- The cap fixes a reducer to the front of a robot's wrist and covers its flange.
- Datum: the wrist body's front face, 100 mm across, with eight M5 threads, 14 mm deep, on an 82 mm circle.
- Reducer: its flange, 93 mm across and 9 mm thick, lies on that face and has matching holes. From there a 68 mm pilot runs forward to 29.5 mm.
- A tool flange, 80 mm across, turns from 30 mm on.
- Loads: 73 N m about the axis and up to 280 N m of tilting (from the roll drive, with the wrist bent square), both at the drives' peaks.
- A gauge pin, 4 mm across and 6 mm deep, must find a hole in the outside, 22 mm from the datum and midway between two screws.
- It enters the lathe: coolant and chips. Nothing may stand out.
- 400 a year.

The reducer's flange is to be clamped between cap and body, so the cap mustn't touch the body first. Its rim starts 0.5 mm in front of the datum, while its inner shoulder presses on the flange at 9 mm. Eight M5 × 30 screws go through cap and flange, and 10 mm into the body.

A 93.5 mm bore clears the flange, and a 68 mm bore centres the cap on the reducer's pilot. The outside is 100 mm, flush with the body, so that chips find no ledge. The 0.5 mm gap behind the rim is filled with liquid gasket at assembly; left open, it would catch chips and lead coolant to the flange.

The cap ends at 29 mm, 1 mm short of the turning tool flange. That makes the front wall 20 mm thick, and the screw heads sink 9 mm into it. The gauge hole goes into the same thick part.

Apart from the holes, all surfaces are round and share one axis, so it is turned from hollow 6061-T6 bar. The screw holes are drilled from the front, the gauge hole from the side.

CAD program (build123d, mm):

```python
"""Nose cap. z runs forward from the wrist centre; the brief's datum, the body's front face, lies at z = 78."""

import math
from collections import namedtuple
from build123d import *

X, Y, Z = Vector(1, 0, 0), Vector(0, 1, 0), Vector(0, 0, 1)
LEAD = 0.5  # lead-in chamfer
PITCH = {3: 0.5, 4: 0.7, 5: 0.8, 6: 1, 8: 1.25, 10: 1.5, 12: 1.75}
TAP_DRILL = {3: 2.5, 4: 3.3, 5: 4.2, 6: 5, 8: 6.8, 10: 8.5, 12: 10.2}
CLEAR = {3: 3.4, 4: 4.5, 5: 5.5, 6: 6.6, 8: 9, 10: 11, 12: 13.5}
POINT, JIG_POINT = 140, 118  # carbide drills; the twist drills of the jigs
ZERO_PIN = (4, 6)  # a gauge with two such pins enters a hole in each of two links only when their axis stands at zero
Round = namedtuple("Round", "out bore start", defaults=((), 0))  # steps (diameter, up to z), outside and inside
Bore = namedtuple("Bore", "point out d depth lead", defaults=(LEAD,))  # from its mouth; out points away from the metal
Holes = namedtuple("Holes", "points out d depth kind sink", defaults=("drill", None))  # drill, jig (drilled in one), tap, ream, or gauge (reamed to its floor); sink: counterbore (d, depth)


def facing(point, out):
    """A place whose z points along out."""
    return Plane(Vector(point), x_dir=Z if abs(out.X) > 0.9 else X - out * out.X, z_dir=out).location


def spaced(count, start=0):
    return tuple(start + 360 * k / count for k in range(count))


def ring(centre, out, pcd, angles):
    return [(facing(centre, out) * Rot(0, 0, a) * Pos(pcd / 2, 0, 0)).position for a in angles]


def bolt_circle(centre, out, circle, depth, kind, sink=None):
    """Tapped or clearance holes for a circle of screws (pcd, angles, thread)."""
    pcd, angles, size = circle
    return Holes(ring(centre, out, pcd, angles), out, size if kind == "tap" else CLEAR[size], depth, kind, sink)


def zero_hole(centre, out, radius):
    """The hole for the zero gauge in a link's outside, square to its axis."""
    return Holes([Vector(centre) + out * radius], out, *ZERO_PIN, "gauge")


def outline(points):
    """A face in XY from corners (x, y) or (x, y, radius)."""
    corners, marks = [Vector(*p[:2]) for p in points], []
    for k, p in enumerate(points):
        here = corners[k]
        back, on = (corners[k - 1] - here).normalized(), (corners[(k + 1) % len(points)] - here).normalized()
        if len(p) < 3 or not p[2]:
            marks.append([here])
            continue
        half = math.acos(back.dot(on)) / 2
        reach = p[2] / math.tan(half)
        marks.append([here + back * reach, here + (back + on).normalized() * (p[2] / math.sin(half) - p[2]), here + on * reach])
    edges = []
    for mark, following in zip(marks, marks[1:] + marks[:1]):
        if len(mark) == 3:
            edges.append(Edge.make_three_point_arc(*mark))
        if (following[0] - mark[-1]).length > 1e-6:
            edges.append(Edge.make_line(mark[-1], following[0]))
    return Face(Wire(edges))


def spun(points, at=Location(), mode=Mode.ADD):
    """Revolves a half section of (radius, z[, corner radius]) about the z of a place."""
    return revolve(at * Plane.XZ.location * outline(points), Axis.Z.located(at), mode=mode)


def contour(steps, start, way, lead=LEAD):
    """Corners (radius, z) of a stepped outside (way 1) or bore (way -1), with its standing edges chamfered."""
    points = []
    for k, (d, end) in enumerate(steps):
        begin, r = steps[k - 1][1] if k else start, d / 2
        broken = [d > 0 and (not 0 <= n < len(steps) or way * (d - steps[n][0]) > 2.5 * lead) for n in (k - 1, k + 1)]
        points += [(r - way * lead, begin), (r, begin + lead)] if broken[0] else [(r, begin)]
        points += [(r, end - lead), (r - way * lead, end)] if broken[1] else [(r, end)]
    return points


def turned(shape, at=Location(), lead=LEAD):
    bore = shape.bore or [(0, shape.out[-1][1])]
    spun(contour(shape.out, shape.start, 1, lead) + contour(bore, shape.start, -1, lead)[::-1], at)


def drilled_depth(holes):
    return holes.depth + {"tap": 3 * PITCH.get(holes.d, 0), "ream": 2}.get(holes.kind, 0)


def pilot_drill(holes):
    return TAP_DRILL[holes.d] if holes.kind == "tap" else round(holes.d - 0.2, 1) if holes.kind in ("ream", "gauge") else holes.d


def machine(*features):
    """Cuts bores and holes from the part that is being built."""
    for f in features:
        r = f.d / 2
        if isinstance(f, Bore):
            mouth = [(r + f.lead, 0), (r, -f.lead)] if f.lead else [(r, 0)]
            spun([(0, 0), *mouth, (r, -f.depth), (0, -f.depth)], facing(f.point, f.out), Mode.SUBTRACT)
            continue
        core, deep = pilot_drill(f) / 2, drilled_depth(f)
        top = [(f.sink[0] / 2, 0), (f.sink[0] / 2, -f.sink[1]), (r, -f.sink[1])] if f.sink else [(r, 0)]
        foot = [(core, -z) for z in sorted({f.depth, deep})] if core < r else []
        tip = deep + core / math.tan(math.radians((JIG_POINT if f.kind in ("jig", "gauge") else POINT) / 2))
        drill = Solid.revolve(Plane.XZ * outline([(0, 0), *top, (r, -f.depth), *foot, (0, -tip)]), 360, Axis.Z)
        add([facing(p, f.out) * drill for p in f.points], mode=Mode.SUBTRACT)


def turned_piece(shape, *features):
    with BuildPart() as piece:
        turned(shape)
        machine(*features)
    return piece.part


NOSE_PILOT = 68
NOSE_FLANGE_D = 93
NOSE_FLANGE = (23, 32)
NOSE_CASE_SCREWS = (82, spaced(8, 22.5), 5)
BODY_D = 100
BODY_FRONT = 78
NOSE_OUT = BODY_FRONT + NOSE_FLANGE[1]  # the flange reducer's output face
CAP_SEAT, CAP_END = NOSE_OUT - NOSE_FLANGE[0], NOSE_OUT - 3
NOSE_CAP = Round([(BODY_D, CAP_END)], [(NOSE_FLANGE_D + 0.5, CAP_SEAT), (NOSE_PILOT, CAP_END)], BODY_FRONT + 0.5)
CAP_HOLES = bolt_circle(Z * CAP_END, Z, NOSE_CASE_SCREWS, 22, "drill", (10, 9))
CAP_ZERO = zero_hole(Z * (CAP_END - 7), -Y, BODY_D / 2)

result = turned_piece(NOSE_CAP, CAP_HOLES, CAP_ZERO)
```
